- Carries the encoder's magnet on the rear end of a motor shaft, turning at 3,000 rpm.
- Datum: the shaft's end face, z outward.
- Shaft: steel, with a central bore of 5.0, good for 8 mm of depth.
- Magnet: disc 6 x 2.5, magnetised across its diameter. Its outer face belongs at z 3.5, true to the shaft's axis.
- The sensor's board lies at z 5.6; a fixed ring of 20 mm bore surrounds the place.
- The steel shaft must not draw off the magnet's field.
- Up to about 100 C. 5,000 a year.

The magnet has to run true and stay clear of steel. Brass C360 is non-magnetic and turns quickly; stem and pocket are both turned, the pocket bored with the stem held in a collet, so they share an axis.

- The stem is 4.96 across and 6 long, which leaves 0.04 mm for adhesive in the 5 mm bore and 2 mm of depth for what is pushed ahead.
- The head is 10 across and 3.5 high. It seats on the shaft's end face, which sets the magnet's height without a gauge.
- The pocket is 6.05 across and 2.5 deep, so the magnet is flush with the rim. One millimetre of brass stays between magnet and steel.
- The head leaves 5 mm all round to the fixed ring.

The model, in CadQuery:

```python
"""Magnet holder."""

import cadquery as cq

GLUE_PLAY = 0.04  # comes off a stem that is bonded in
HOLDER_STEM_D = 5
HOLDER_STEM_L = 6
HOLDER_D = 10
HOLDER_H = 3.5
SENSOR_MAGNET = (6, 2.5)

stem, (d, h), c = HOLDER_STEM_D - GLUE_PLAY, SENSOR_MAGNET, 0.3

result = (
    cq.Workplane("XY")
    .circle(HOLDER_D / 2)
    .extrude(HOLDER_H)
    .faces(">Z")
    .edges()
    .chamfer(c)
    .cut(cq.Workplane("XY", origin=(0, 0, HOLDER_H - h)).circle((d + 0.05) / 2).extrude(h))
    .union(
        cq.Workplane("XY")
        .circle(stem / 2)
        .extrude(-HOLDER_STEM_L)
        .faces("<Z")
        .edges()
        .chamfer(c)
    )
)
```
